A rubber lip closes the gap between a turning 2 m drum and the fixed end wall of its dust hood. This part presses the lip's flat flange, 4 mm thick, against the wall. From the drum's axis the wall's opening is at 1,022 mm, the flange lies flat from 1,023.5 to 1,068 mm, and inside that the rubber curves away onto the drum. The wall is 8 mm thick with M8 threads on a 1,048 mm radius, every 15 degrees. The seal comes in six lengths per end, joined midway between screws, and a worn length must come off alone. The drum rubs lightly on the lip. Both ends together make 240 a year.

The rubber has to be held evenly between screws, and screw heads alone would let it gape. An 8 mm mild steel strip spreads the force, and squeezes the flange from 4 to about 3.2 mm. In rubber of 60 Shore A that squeeze takes at least 0.7 N/mm², or 29 N on each mm of a strip 40 mm wide. On threads every 15 degrees the screws would stand 274 mm apart, and a 5 mm strip would bow about 5 mm between two of them. It would leave the rubber loose midway and at the joints, where its ends would reach 136 mm past the last screw. Even an 8 mm strip would bow 1.2 mm between two such screws, more than the whole squeeze. The strip therefore has eight screws, 7.5 degrees or 137 mm apart. It gives about 0.1 mm between screws and 0.2 mm at its ends, and the rubber stays pressed. The wall's designer is asked for M8 threads every 7.5 degrees, the first 3.75 degrees from each joint, in place of those every 15 degrees, and the seal's designer for eight holes in each length to match.

It is laser cut as an arc from 1,028 to 1,068 mm radius. The inner edge stays 4.5 mm outside the point where the rubber starts to curve, so it does not cut into the fold; the outer edge matches the flange. Each arc covers 59.9 degrees, which leaves a small gap to the next, and has eight 9 mm holes. One length of seal can then be changed by taking out eight screws.

CAD program (FreeCAD, mm):

```python
"""Seal clamp."""

from math import cos, radians, sin

import FreeCAD as App
import Part
from FreeCAD import Vector

CLAMP_R, SEAL_OUT_R, SEAL_BOLT_R, SEAL_ARCS, SEAL_BOLTS = 1028, 1068, 1048, 6, 8
CLAMP_T = 8  # stiff enough to keep the rubber pressed between screws and at the joints
CLEAR = {6: 6.6, 8: 9, 10: 11, 12: 14, 16: 18, 20: 22}  # clearance holes


def polar(r, angle):
    return Vector(r * cos(radians(angle)), r * sin(radians(angle)), 0)


def spread(count, pitch):
    return [(k - (count - 1) / 2) * pitch for k in range(count)]


def arc_band(inner, outer, angle):
    """A ring's sector, centred on +x."""
    a, b = polar(inner, -angle / 2), polar(outer, -angle / 2)
    c, d = polar(outer, angle / 2), polar(inner, angle / 2)
    edges = [
        Part.LineSegment(a, b).toShape(),
        Part.Arc(b, Vector(outer, 0, 0), c).toShape(),
        Part.LineSegment(c, d).toShape(),
        Part.Arc(d, Vector(inner, 0, 0), a).toShape(),
    ]
    return Part.Face(Part.Wire(edges))


SEAL_BOLT_ANGLES = spread(SEAL_BOLTS, 360 / SEAL_ARCS / SEAL_BOLTS)
SEAL_HOLES = [polar(SEAL_BOLT_R, a) for a in SEAL_BOLT_ANGLES]

clamp = arc_band(CLAMP_R, SEAL_OUT_R, 360 / SEAL_ARCS - 0.1).extrude(Vector(0, 0, CLAMP_T))
clamp = clamp.cut(
    [Part.makeCylinder(CLEAR[8] / 2, CLAMP_T + 2, p - Vector(0, 0, 1)) for p in SEAL_HOLES]
)

result = clamp
Part.show(result)
```
